One tooth of a servo motor's stator carries this coil; twelve make a motor. The tooth is 8 mm wide and 64 mm long, with 0.27 mm of lining on its flanks, and its neighbours stand at 30°, sharing the slots. Wire may lie between 30.8 and 38.4 mm from the motor's axis, measured along the middle of each slot. Rounded plastic noses, 6.3 mm high, cover the tooth's ends.

Each turn yields 0.225 V at 1,000 rpm, and the coil must give 6.5 V. It carries 4.7 A rms and may make 5 W of heat at 20 °C. Both ends finish at one end of the tooth, 37.1 mm from the axis and 3.6 mm to this tooth's side of each slot's middle, and pass through a circuit board that lies 11.4 to 13 mm past the iron. Right under the board, from 10 to 11.4 mm past the iron, a plastic shelf over each slot holds them in notches, so they must stand straight from 10 mm on.

6.5 V at 0.225 V a turn makes 29 turns. Enamelled copper of 0.75 mm measures 0.83 mm over its coat, so at 0.84 mm pitch eight wires fit along the tooth. Four layers of 8, 7, 7 and 7 give the 29 and stop short of the slot's middle, which leaves the neighbour its half.

About 5 m of wire with 0.44 mm² of copper has 0.2 ohm, and 4.7² x 0.2 is 4.4 W, inside the limit.

It is wound in place in one length: straight through a slot, a half turn over the nose, back through the other slot. The end turns reach about 10 mm past the iron. Start and finish both lie in the outer part of the slots, so each reaches its lead by a short double bend. The leads rise to 14.2 mm, 1.2 mm above the board, for soldering.

The part in build123d (millimetres):

```python
"""Coil. One length of enamelled wire round the tooth that lies along X; z = 0 is the middle of the stack."""

import math
from build123d import *

STACK_FRONT_Z = 12
STACK_REAR_Z = 82
SHEET, END_SHEETS = 0.5, 6
IRON_FRONT_Z, IRON_REAR_Z = STACK_FRONT_Z + END_SHEETS * SHEET, STACK_REAR_Z - END_SHEETS * SHEET
IRON_L = IRON_REAR_Z - IRON_FRONT_Z
SLOTS = 12
SLOT_PITCH = 360 / SLOTS
SHELF_Z = 10
WIRE_D, ENAMEL, WIRE_PITCH, LAYERS, ROWS = 0.75, 0.04, 0.84, 4, 8  # IEC 60317 grade 2, 0.834 at most; 29 turns a coil
FIRST_LAYER, FIRST_ROW, END_TURN_Z = 4.72, 31.3, 2  # across the tooth, from the axis, centre of the end turns past the iron
LEAD_AT, LEAD_BEND_R, COIL_LEAD = (37.1, 3.6), 1.2, 14.2  # a coil's ends: from the axis and beside the slot's middle; past the iron


def polar(radius, angle):
    return radius * math.cos(math.radians(angle)), radius * math.sin(math.radians(angle))


def turned_by(point, angle):
    """A point of the XY plane, turned about Z."""
    c, s = polar(1, angle)
    return point[0] * c - point[1] * s, point[0] * s + point[1] * c


def coil_runs():
    """Where the wire passes through the slots, in the order of winding: from the axis, and across the tooth."""
    runs = [(FIRST_ROW + ROWS * WIRE_PITCH, -FIRST_LAYER)]
    for layer in range(LAYERS):
        across = FIRST_LAYER + layer * WIRE_PITCH
        rows = range(ROWS - 1, -1, -1) if layer == 0 else range(1, ROWS) if layer % 2 else range(ROWS - 2, -1, -1)
        for row in rows:
            climbs = WIRE_PITCH if row == rows[-1] else 0
            runs += [(FIRST_ROW + row * WIRE_PITCH, across), (FIRST_ROW + row * WIRE_PITCH, -across - climbs)]
    return runs[:-1]


def coil_leads():
    """Where a coil's start and end stand in the shelves on either side of its tooth."""
    return [turned_by((LEAD_AT[0], -side * LEAD_AT[1]), side * SLOT_PITCH / 2) for side in (-1, 1)]


def jog(run, lead):
    """The angle of the two bends that take a coil's end from its run to its lead, and the height that they need."""
    angle = math.acos(1 - math.dist(run, lead) / (2 * LEAD_BEND_R))
    return math.degrees(angle), 2 * LEAD_BEND_R * math.sin(angle)


runs, (start, end), half = [Vector(run) for run in coil_runs()], [Vector(lead) for lead in coil_leads()], IRON_L / 2 + END_TURN_Z
z = lambda height: Vector(0, 0, height)
shelf, tip = z(IRON_L / 2 + SHELF_Z), z(IRON_L / 2 + COIL_LEAD)
first, last = [shelf - z(jog(tuple(run), tuple(lead))[1]) for run, lead in ((runs[0], start), (runs[-1], end))]
with BuildPart() as coil:
    with BuildLine() as path:
        for run, lead, foot in ((runs[0], start, first), (runs[-1], end, last)):
            middle = (run + foot + lead + shelf) / 2
            TangentArc(run + foot, middle, tangent=z(1))
            TangentArc(lead + shelf, middle, tangent=z(-1))
            Line(lead + shelf, lead + tip)
        for k, run in enumerate(runs):
            way = 1 if k % 2 else -1
            Line(run + (first if k == 0 else z(-way * half)), run + (last if k == len(runs) - 1 else z(way * half)))
            if k < len(runs) - 1:
                TangentArc(run + z(way * half), runs[k + 1] + z(way * half), tangent=z(way))
    with BuildSketch(Plane(start + tip)):
        Circle(WIRE_D / 2 + ENAMEL)
    sweep(path=path.wire())

result = coil.part
```
